Ten of these conductors lie side by side across a 10 wide diode and IGBT and share 200 A, which they bring from the aluminium top faces of both chips to a copper track. Measured from the track strip's middle and its surface, the strip reaches x = ±2.4, the diode lies from x = 3.65 to 11.65 and the IGBT from 12.25 to 22.25, both with tops 0.2 up; another connection starts at x = 20.25, and a copper terminal crosses 4.4 above the track. The chips are thin silicon that can't take heat or hard pressure during joining, everything is later covered in soft gel, and a year's production takes 4,000,000.

Soft aluminium wire, wedge bonded cold, joins to the chips' aluminium faces without heating them. Each wire carries 20 A. At 0.5 diameter, ten fit at 0.9 pitch with 0.4 between them.

The wire is stitched once on the track and twice on each chip, at x = 5.45, 9.85, 14.25 and 18.65, so current leaves each chip at two places. The last stitch ends at 19.65, short of the next connection.

The span from track to diode carries everything. It is about 5 long and has about 1 milliohm, so it loses 20² x 0.001 = 0.4 W, and its middle runs only about 5.5 K over its ends. The loops rise to about 2.1 over the track, less than half the height under the terminal, and their bends have a radius of 0.8.

CAD program (OpenSCAD, mm):

```openscad
// Power bond. The track strip's middle is at x = 3.65 here, and its surface at z = 0.

$fn = 96;

CERAMIC_L = 31.5;
CERAMIC_X = 16;
BORDER = 1;
EMITTER_L = 4.8;
COPPER_L = CERAMIC_L - 2 * BORDER;
COPPER_X = CERAMIC_X - COPPER_L / 2;
CHIP_T = 0.2;
POWER_D = 0.5;
STITCHES = 4;  // two on the diode and two on the IGBT
STITCH_X = 9.1;
STITCH_PITCH = 4.4;
LOOP_R = 0.8;

// Corners [x, z] of a wire that lies flat on each stitch and loops 4 d high between them.
function bond_path(d, stitches) = [
    for (i = [0 : len(stitches) - 1])
        let (x = stitches[i][0], z = stitches[i][1])
        each [
            if (i > 0) [(stitches[i - 1][0] + x) / 2, CHIP_T + 4 * d],
            [x - 2 * d, z + d / 2],
            [x + 2 * d, z + d / 2]
        ]
];

// Angle of the straight run from a to b above the x axis.
function slope(a, b) = atan2(b[1] - a[1], b[0] - a[0]);

// Points [x, z, slope] along the arc of radius r that rounds corner p between a and b.
function bend(a, p, b, r) =
    let (
        h0 = slope(a, p),
        turn = slope(p, b) - h0,
        s = sign(turn),
        start = p - r * tan(abs(turn) / 2) * [cos(h0), sin(h0)],
        centre = start + s * r * [-sin(h0), cos(h0)],
        steps = ceil($fn * abs(turn) / 360)
    )
    [
        for (k = [0 : steps])
            let (h = h0 + turn * k / steps)
            [centre[0] + s * r * sin(h), centre[1] - s * r * cos(h), h]
    ];

// Round wire of diameter d along the path, its corners rounded to radius r.
module wire(d, path, r) {
    last = len(path) - 1;
    stations = [
        [path[0][0], path[0][1], slope(path[0], path[1])],
        for (i = [1 : last - 1]) each bend(path[i - 1], path[i], path[i + 1], r),
        [path[last][0], path[last][1], slope(path[last - 1], path[last])]
    ];
    n = $fn;
    rings = len(stations);

    polyhedron(
        points = [
            for (p = stations, j = [0 : n - 1])
                let (y = d / 2 * cos(360 * j / n), v = d / 2 * sin(360 * j / n))
                [p[0] - v * sin(p[2]), y, p[1] + v * cos(p[2])]
        ],
        faces = [
            [for (j = [0 : n - 1]) j],
            for (i = [0 : rings - 2], j = [0 : n - 1])
                let (k = (j + 1) % n)
                [(i + 1) * n + j, (i + 1) * n + k, i * n + k, i * n + j],
            [for (j = [n - 1 : -1 : 0]) (rings - 1) * n + j]
        ],
        convexity = 10
    );
}

POWER_PATH = bond_path(POWER_D, [
    [COPPER_X + EMITTER_L / 2, 0],
    for (k = [0 : STITCHES - 1]) [STITCH_X + k * STITCH_PITCH, CHIP_T]
]);

// The wedge flattens each stitch onto its pad; the wire is drawn round throughout
wire(POWER_D, POWER_PATH, LOOP_R);
```
